- Closes the underside of a 306 g camera drone and carries its rear on the ground. It comes off for repairs.
- Datum: x from the centreline, y aft, z up from the ground.
- Meets the hull's lower edge at z 12: 46.3 mm wide, from y -61 to 57, rear corners of 8 mm radius. The hull's wall there is about 1.2 mm thick. From y 25 to 40 it steps in behind each rear arm's hinge, to x ±18.7 at y 31, then out to ±26 at y 45. From y 35 to 42 this wall has a slot, open at its foot, through which the arm's wires enter; their underside is at z 14.7.
- Hull posts for 1.7 mm screws end at z 21, at (±8, -54) and (±16, 50).
- A finned cooler, 21.9 mm wide, from y 10 to 52, hangs down to z 4 and must be open to the outside air.
- A downward camera, 10.1 mm square with a 5 mm lens, sits at (0, -44).
- A circuit board above y -42 to 24 needs air.
- Two bought rubber pads, 5 mm across and 1 mm thick, touch the ground.
- 50,000 a year; grass, gravel, 0 to 40 °C.

This is a shallow tray with several openings, so I mould it in ABS with a 1.2 mm wall. Its sole lies at z 5. The cooler's fins come through a 22.7 x 42.8 mm window; their tips stand 1 mm proud, and the gaps between them are open to the air below.

The screw posts end high, at z 21. Hollow pillars rise to them from the sole, and the screws sit deep inside, so 5 mm screws suffice and no head touches the ground. The mould's cavity cores these pillars from outside.

Between the screws the long edges could spread. Two tongues on each side, 10 mm long, enter the hull and keep the walls in line.

The cover's edge runs straight past the hull's recesses at the rear hinges. Alone, it would leave a three-cornered hole on each side, 10 mm long and 3 mm wide, through which grit could fall into the tray. So a rib stands under each recessed wall, from the sole up to z 12. It is 0.8 mm thick at the top and 0.9 mm at the foot, thinner than the wall, to keep sink marks faint. At the wires' slot it rises on into the slot to z 14, and there runs up to 0.8 mm past the cover's edge, as the slot does. In the middle it overlaps the arm's round knuckle, whose underside is at z 13.5. It leaves no gap over 0.9 mm, and stays 0.7 mm clear of the wires. A 2 mm hole drains the pocket outside each rib.

Two hollow cones drop from the sole to z 1 and carry the pads. A square rim, 10.3 mm inside, locates the camera over a 5.6 mm hole. Nine slots of 30 x 1.5 mm let air to the board.

CAD program (CadQuery, mm):

```python
"""Belly cover."""

import math
import cadquery as cq

WALL, DRAFT, LONG_DRAFT = 1.2, 1.0, 0.6
BELLY_Z, KEEL_Z, DECK_Z = 5, 12, 28
HALF = 23.3
TAIL_Y = 57
TAIL_R = 8
BOW_Y = -61
SHELL_SCREW = (1.35, 2, 3.7, 4)
BELLY_SCREWS, BELLY_SEAT = [(8, -54), (16, 50)], 21
PAD_T = 1
VIDEO_Y = 40
SPREADER_SPAN = (-30, 12)
SCREW_LANE = 4.2
FINS = 4
FIN_T = 0.9
FIN_PITCH = 2.65
SPREADER_HALF = SCREW_LANE / 2 + (FINS - 1) * FIN_PITCH + FIN_T
FLOW_Y, REAR_FOOT, FOOT_DRAFT = -44, (15.4, 18), 10
RECESS, RECESS_RIB = [(HALF, 25.5), (18.9, 31.14), (26.1, 44.97)], (0.35, 1.15)  # the hull steps in round this at the right rear hinge; the rib's faces, from there
SLOT_AT, SLOT_TURN, SLOT_FILL_Z = (22.59, 38.23), -27.5, 14  # the wires' slot in the recessed wall; x runs outward
RECESS_DRAIN = (20.2, 31.3)


def lean(height, draft=DRAFT):
    return abs(height) * math.tan(math.radians(draft))


def both(half):
    """The right half of a pattern, and its mirror image."""
    return [*half, *((-x, y) for x, y in reversed(half))]


def level(z):
    return cq.Workplane("XY", origin=(0, 0, z))


def outline(half, bow, tail, bow_r, tail_r, z, inset):
    """The cover's rounded outline at height z, set in all round."""
    x, y0, y1 = half - inset, bow + inset, tail - inset
    r0, r1 = bow_r - inset, tail_r - inset
    return (
        level(z)
        .moveTo(x - r0, y0)
        .radiusArc((x, y0 + r0), -r0)
        .lineTo(x, y1 - r1)
        .radiusArc((x - r1, y1), -r1)
        .lineTo(-x + r1, y1)
        .radiusArc((-x, y1 - r1), -r1)
        .lineTo(-x, y0 + r0)
        .radiusArc((-x + r0, y0), -r0)
        .close()
        .val()
    )


def pegs(places, d, z0, z1, draft):
    """Round bosses or core pins, d across at z0; a negative draft widens them toward z1."""
    cone = cq.Solid.makeCone(
        d / 2, d / 2 - lean(z1 - z0, draft), abs(z1 - z0), cq.Vector(0, 0, z0), cq.Vector(0, 0, z1 - z0)
    )
    return cq.Workplane("XY").pushPoints(places).eachpoint(lambda loc: cone.moved(loc)).combine()


def belly_body(inset=0):
    plan = (HALF, BOW_Y, TAIL_Y, 2, TAIL_R)
    sole = (HALF - 4, BOW_Y + 6, TAIL_Y - 4, 5, 6)
    edge = lean(DECK_Z - KEEL_Z, LONG_DRAFT)
    wires = [
        outline(*plan, KEEL_Z + inset, edge + inset),
        outline(*plan, KEEL_Z - 2.5 + inset * 0.4, edge + 0.3 + inset),
        outline(*sole, BELLY_Z + inset, inset * 0.4),
    ]
    return cq.Workplane(obj=cq.Solid.makeLoft(wires, True))


def recess_outline(gap, z):
    """The recess's triangle at height z, grown by gap with sharp corners."""
    points = [cq.Vector(x, y, z) for x, y in RECESS]
    grown = []
    for k, point in enumerate(points):
        come = (point - points[k - 1]).normalized()
        go = (points[(k + 1) % len(points)] - point).normalized()
        way = come + go
        grown.append(point + cq.Vector(-way.y, way.x, 0) * (gap / (1 + come.dot(go))))
    return cq.Wire.makePolygon(grown, close=True)


def recess_block(gap, draft):
    foot_gap = gap + lean(KEEL_Z - BELLY_Z, draft)
    wires = [recess_outline(gap, KEEL_Z), recess_outline(foot_gap, BELLY_Z)]
    return cq.Workplane(obj=cq.Solid.makeLoft(wires, True))


def recess_rib():
    """Stands under the hull's recessed wall; what lies outside the cover is trimmed off."""
    near, far = RECESS_RIB
    return recess_block(far, LONG_DRAFT).cut(recess_block(near, -LONG_DRAFT))


belly = (
    belly_body()
    .union(pegs(both([REAR_FOOT]), 6, PAD_T, BELLY_Z + 0.3, -FOOT_DRAFT))
    .cut(belly_body(WALL))
    .cut(pegs(both([REAR_FOOT]), 4, PAD_T + WALL, BELLY_Z + WALL + 0.1, -FOOT_DRAFT))
)

# screw posts and recess ribs, trimmed to the cover
room = belly_body(WALL / 2).union(
    cq.Workplane("XY", origin=(0, -2, KEEL_Z)).box(40, 112, BELLY_SEAT - KEEL_Z, centered=(True, True, False))
)
posts = (
    pegs(both(BELLY_SCREWS), 5.6, BELLY_SEAT, BELLY_Z, -LONG_DRAFT)
    .union(recess_rib().mirror("YZ", union=True))
    .intersect(room)
)
belly = belly.union(posts)

# tongues that enter the frame
tongues = (
    level(KEEL_Z - 3.8)
    .pushPoints(both([(HALF - 1.975, y) for y in (-35, 5)]))
    .rect(1.15, 10.1)
    .extrude(5.3, taper=0.6)
)
tongue_roots = (
    level(KEEL_Z - 3)
    .pushPoints(both([(HALF - 1.45, y) for y in (-35, 5)]))
    .rect(1.1, 8)
    .extrude(2.9)
)
belly = belly.union(tongues).union(tongue_roots)

# fills the slot's foot, below the wires
slot_fill = (
    level(KEEL_Z)
    .center(-0.75, 0)
    .rect(0.7, 7.2)
    .extrude(SLOT_FILL_Z - KEEL_Z, taper=LONG_DRAFT)
    .rotate((0, 0, 0), (0, 0, 1), SLOT_TURN)
    .translate((*SLOT_AT, 0))
)
belly = belly.union(slot_fill.mirror("YZ", union=True))

belly = belly.cut(level(BELLY_Z - 1).pushPoints(both([RECESS_DRAIN])).circle(1).extrude(KEEL_Z - BELLY_Z + 1))

flow_frame = (
    cq.Workplane("XY", origin=(0, FLOW_Y, BELLY_Z + 1))
    .placeSketch(cq.Sketch().rect(12.4, 12.4).vertices().fillet(1))
    .extrude(2.5, taper=DRAFT)
)
flow_height = 4 - WALL
flow_top = 10.3 + 2 * lean(flow_height)
flow_pocket = (
    cq.Workplane("XY", origin=(0, FLOW_Y, BELLY_Z + WALL))
    .rect(10.3, 10.3)
    .workplane(offset=flow_height)
    .rect(flow_top, flow_top)
    .loft(ruled=True)
)
belly = belly.union(flow_frame).cut(flow_pocket)

# counterbores from below, and the screw holes
belly = belly.cut(pegs(both(BELLY_SCREWS), SHELL_SCREW[2], BELLY_SEAT - WALL, BELLY_Z - 0.01, -LONG_DRAFT))
belly = belly.cut(level(BELLY_SEAT - 2).pushPoints(both(BELLY_SCREWS)).circle(SHELL_SCREW[1] / 2).extrude(2))

# the heat spreader's fins stand out through it
front, back = SPREADER_SPAN
spreader_opening = (
    cq.Workplane("XY", origin=(0, VIDEO_Y + (front + back) / 2, BELLY_Z))
    .rect(2 * SPREADER_HALF + 0.8, back - front + 0.8)
    .extrude(WALL)
    .edges("|Z")
    .fillet(0.5)
)
vents = cq.Workplane("XY", origin=(0, -12, BELLY_Z)).rarray(3, 1, 9, 1).slot2D(30, 1.5, 90).extrude(WALL)
flow_window = cq.Workplane("XY", origin=(0, FLOW_Y, BELLY_Z)).circle(2.8).extrude(WALL)
belly = belly.cut(spreader_opening).cut(vents).cut(flow_window)

result = belly
```
